In a drone's camera mount, this part takes the last step of a small gear train and turns the camera through 90°, from level to straight down. The datum is the tilt axis; x runs sideways from the camera's middle, y to the rear and z up.

- The camera housing has a keyed hole from x = 7.6 to 10.2: 4.17 mm across, with a flat 1.385 mm from centre, on the rear side when the camera is level.
- A fixed plate, x = 10.5 to 11.6, has a 4.3 mm bearing hole. The part goes in through it from outside, after the camera is in place.
- It meshes with a 17-tooth idler of module 0.4, pressure angle 20°, 7.6 mm behind the axis, at x = 11.7 to 13.0.
- A torsion spring of 0.3 mm wire, 4.7 mm inside, starts at x = 13.65. Its tang crosses the axis at x = 15.8, 0.4 mm to the rear. It must turn with this part. The spring's other leg stands still: it runs 3.4 mm ahead of the axis from x = 13.65 into the plate, and this part must clear it over the whole swing.
- A cover lies at x = 16.4.
- The servo can put 9.3 mN m on it. 60,000 a year.

The centre distance fixes the gear: 2 × 7.6 / 0.4 - 17 = 21 teeth. A 90° swing uses just over five of them, so I keep a sector of seven and leave the rest away. The rest could not stay: with a root radius of 4.2 - 1.25 × 0.4 = 3.7 mm, it would run into the spring's fixed leg at 3.4 mm. The sector stops some 70° short of the leg at either end of the swing, and the collar, 2.6 mm in radius, turns inside it.

At 9.3 mN m the tooth force is 9.3 / 4.2 = 2.2 N. On the idler's 1.3 mm face that gives 2.2 / (1.3 × 0.4 × 0.33) = 13 MPa, light work for acetal, which also runs dry in the plate's bearing. The part is injection moulded in one piece.

Toward the camera, a 4.2 mm trunnion passes the bearing and ends in a flat. It is 0.03 mm larger than its hole, so the camera has no play on it. The tip is tapered to find the hole. Outside the teeth, a 4.2 mm hub carries the spring and ends at x = 16.2, short of the cover. A slot 0.6 mm wide, open at the end, takes the tang as the spring is pushed on.

Blind bores from both ends keep the walls thin, so the round parts sink less. The gate sits on the collar, away from the teeth.

CAD program (build123d, mm):

```python
"""Tilt gear. A sector, with the camera's trunnion on one side and a slotted hub for the bias spring on the other."""

import math
from build123d import *

CORE_DRAFT = math.tan(math.radians(0.6))  # bosses, ribs and bores
CAMERA_HALF = 10.2
TRUNNION_D = 4.2
TRUNNION_FLAT = 1.4
MODULE = 0.4
TILT_TEETH = 21
SECTOR_TEETH = 7
BACKLASH = 0.04
GEAR_X = 11.7
GEAR_W = 1.65
BIAS_WIRE = 0.3
BIAS_R = 2.5
BIAS_TURNS = 6
BIAS_PITCH = 0.35
BIAS_BEND = 0.4
BIAS_LEG = 3.4
BIAS_X = 13.65
BIAS_HUB = 16.2


def outline(corners, inset=0.0, plane=Plane.XY):
    """A closed wire through corners (a, b, radius), listed anticlockwise, moved inward by inset."""
    points, ends = [Vector(a, b) for a, b, _ in corners], []
    for k, (_, _, radius) in enumerate(corners):
        into, out = (points[k] - points[k - 1]).normalized(), (points[(k + 1) % len(points)] - points[k]).normalized()
        corner = points[k] + (Vector(-into.Y, into.X) + Vector(-out.Y, out.X)) * (inset / (1 + into.dot(out)))
        turn = math.atan2(into.cross(out).Z, into.dot(out))
        radius = max(radius - math.copysign(1, turn) * inset, 0.3) if radius else 0
        reach = radius * math.tan(abs(turn) / 2)
        ends.append((corner - into * reach, corner + (out - into).normalized() * (radius / math.cos(turn / 2) - radius) if radius else None, corner + out * reach))
    edges = []
    for (start, middle, end), following in zip(ends, ends[1:] + ends[:1]):
        if middle is not None:
            edges.append(Edge.make_three_point_arc(*map(plane.from_local_coords, (start, middle, end))))
        edges.append(Edge.make_line(*map(plane.from_local_coords, (end, following[0]))))
    return Wire(edges)


def oblong(a0, a1, b0, b1, radius=0):
    (a0, a1), (b0, b1) = sorted((a0, a1)), sorted((b0, b1))
    return [(a1, b0, radius), (a1, b1, radius), (a0, b1, radius), (a0, b0, radius)]


ALONG_Z = Plane.XY.offset
ALONG_X = Plane.YZ.offset


def slab(corners, start, end, inset=0.0, along=ALONG_Z):
    return Solid.extrude(Face(outline(corners, inset, along(start))), along(end).origin - along(start).origin)


def turned(a, b, *rings, along=ALONG_Z):
    """A round body at (a, b) through rings (height, diameter)."""
    rim = [(0, rings[0][0]), *((d / 2, height) for height, d in rings), (0, rings[-1][0])]
    axis = Axis(along(0).from_local_coords((a, b)), along(1).origin - along(0).origin)
    return Solid.revolve(Face(Wire.make_polygon([along(height).from_local_coords((a + r, b)) for r, height in rim])), 360, axis)


def boss(a, b, d, root, tip, along=ALONG_Z):
    """A boss or a core pin, d across at its tip."""
    return turned(a, b, (root, d + 2 * CORE_DRAFT * abs(tip - root)), (tip, d), along=along)


def rod(a, b, d, start, end, along=ALONG_Z):
    return turned(a, b, (start, d), (end, d), along=along)


def polar(radius, angle):
    return radius * math.cos(math.radians(angle)), radius * math.sin(math.radians(angle))


def gear_face(teeth, kept=None):
    """Involute teeth of 20 degrees about the x axis, the last of them pointing to +y. If only some are kept, it is a sector."""
    pitch = MODULE * teeth / 2
    base, root, tip = pitch * math.cos(math.radians(20)), pitch - 1.25 * MODULE, pitch + MODULE
    involute = lambda r: math.tan(math.acos(base / r)) - math.acos(base / r)
    half = lambda r: math.degrees((math.pi * MODULE / 2 - BACKLASH) / (2 * pitch) + involute(pitch) - involute(max(r, base)))
    edges = []
    for k in range(1 - (kept or teeth), 1):
        at = lambda r, side, k=k: (0, *polar(r, k * 360 / teeth + side * half(r)))
        edges += [Edge.make_line(at(root, -1), at(base, -1)), Edge.make_three_point_arc(at(base, -1), at(pitch, -1), at(tip, -1)), Edge.make_line(at(tip, -1), at(tip, 1)),
                  Edge.make_three_point_arc(at(tip, 1), at(pitch, 1), at(base, 1)), Edge.make_line(at(base, 1), at(root, 1)), Edge.make_line(at(root, 1), at(root, -1, k + 1))]
    if kept:
        edges += Wire.make_polygon([edges[-1] @ 1, (0, -1, 1), edges[0] @ 0], close=False).edges()
    return Face(Wire(edges))


def flatted(d, flat, start, end):
    """A shaft along x, with a flat toward +y."""
    return rod(0, 0, d, start, end, ALONG_X) - slab(oblong(-20, 20, flat, 5), -5, 5)


def bias_coil():
    """The angle from the bias spring's leg to the start of its coil, the degrees of coil, and the x at which its tang lies."""
    start = math.degrees(math.acos(BIAS_R / BIAS_LEG))
    wound = 360 * BIAS_TURNS + 90 - start
    return start, wound, BIAS_X + BIAS_PITCH * wound / 360


outer = GEAR_X + GEAR_W
with BuildPart() as gear:
    extrude(gear_face(TILT_TEETH, SECTOR_TEETH).moved(Pos(GEAR_X, 0, 0)), GEAR_W, dir=(1, 0, 0))
    add(turned(0, 0, (CAMERA_HALF + 0.1, TRUNNION_D), (GEAR_X, TRUNNION_D), (GEAR_X, TRUNNION_D + 1), (outer, TRUNNION_D + 1), (outer, TRUNNION_D), (BIAS_HUB - 0.3, TRUNNION_D - 0.05), (BIAS_HUB, TRUNNION_D - 0.6), along=ALONG_X))
    add(flatted(TRUNNION_D, TRUNNION_FLAT, 7.8, GEAR_X) & turned(0, 0, (7.8, TRUNNION_D - 0.6), (8.3, TRUNNION_D + 0.4), (GEAR_X, TRUNNION_D + 0.4), along=ALONG_X))
    add([boss(0, 0, 1.4, 7.8, GEAR_X, ALONG_X), boss(0, 0, 2, BIAS_HUB, GEAR_X + 1, ALONG_X)], mode=Mode.SUBTRACT)
    add(slab(oblong(BIAS_BEND - BIAS_WIRE, BIAS_BEND + BIAS_WIRE, -3, 3), bias_coil()[2] - BIAS_WIRE, BIAS_HUB, along=ALONG_X), mode=Mode.SUBTRACT)

result = gear.part
```
